Each negative plate of a sealed 12 V lead-acid battery needs a metal core that holds its paste and leads the current out. Heights are from the plate's top edge, sideways positions from its centreline.

- The finished plate faces positives 148 mm wide and 166 mm high. It is 1.6 mm thick at the top and 1.28 mm at the foot, with paste covering both faces.
- It stands in a folded mat 155 mm wide.
- A lead-tin strap, 24 mm wide, is cast on afterwards. It is centred 62 mm to one side, with its underside 6 mm up, and needs 2.5 mm of metal inside it. In every second cell it lies on the other side.
- A cell gives 45 A through four positives, so an inner negative carries 45/4 = 11.3 A.
- It lives in sulfuric acid that is never topped up, so it must not promote gassing.
- 1.5 million a year.

At 1.5 million a year, I punch the grid from rolled lead-calcium strip. Lead withstands the acid and fuses into the cast strap. Calcium stiffens it without the gassing that antimony would bring.

A negative grid hardly corrodes, so the current and the paste set its thickness. At 0.9 mm, 0.35 mm of paste covers each face at the top and 0.19 mm at the foot. Seventy windows of 19.4 x 14.7 mm let the paste key through. The wires are 1.2 mm wide, more than the strip's thickness, so they punch cleanly.

The top bar is 6 mm deep because it gathers the current. Even with all 11.3 A in its 5.4 mm², it would see 2.1 A/mm². The lug is 18 mm wide, which leaves 3 mm of strap on either side, and 8.5 mm high: 6 mm of clearance plus 2.5 mm in the strap. Both faces are alike, so one grid turned round serves every cell.

The part in CadQuery (millimetres):

```python
"""Negative grid."""

import cadquery as cq

floor = 3.5
plate_w = 148
plate_h = 166
plate_r = 1
neg_grid_t = 0.9
neg_wire = 1.2
columns, rows, frame, top_bar, window_r = 7, 10, 2.5, 6, 1
lug_w, lug_in = 18, 2.5
mat_t = 1.5
strap_z = 177
terminal_y = 62
plate_top = floor + mat_t + plate_h
lug_h = strap_z + lug_in - plate_top


def grid_outline():
    """Corners of a grid; its top edge lies on the x axis."""
    side, left, right = plate_w / 2, terminal_y - lug_w / 2, terminal_y + lug_w / 2
    return [(-side, -plate_h), (side, -plate_h), (side, 0), (right, 0), (right, lug_h), (left, lug_h), (left, 0), (-side, 0)]


def grid_windows(wire):
    """Size and centres of a grid's windows."""
    across, down = (plate_w - 2 * frame + wire) / columns, (plate_h - top_bar - frame + wire) / rows
    centres = [((i - (columns - 1) / 2) * across, wire / 2 - top_bar - (j + 0.5) * down) for j in range(rows) for i in range(columns)]
    return (across - wire, down - wire), centres


def grid(thick, wire):
    size, centres = grid_windows(wire)
    base = cq.Workplane("XY", origin=(0, 0, -thick / 2))
    plate = base.polyline(grid_outline()).close().extrude(thick).edges("|Z").fillet(plate_r)
    windows = base.pushPoints(centres).rect(*size).extrude(thick).edges("|Z").fillet(window_r)
    return plate.cut(windows)


result = grid(neg_grid_t, neg_wire)
```
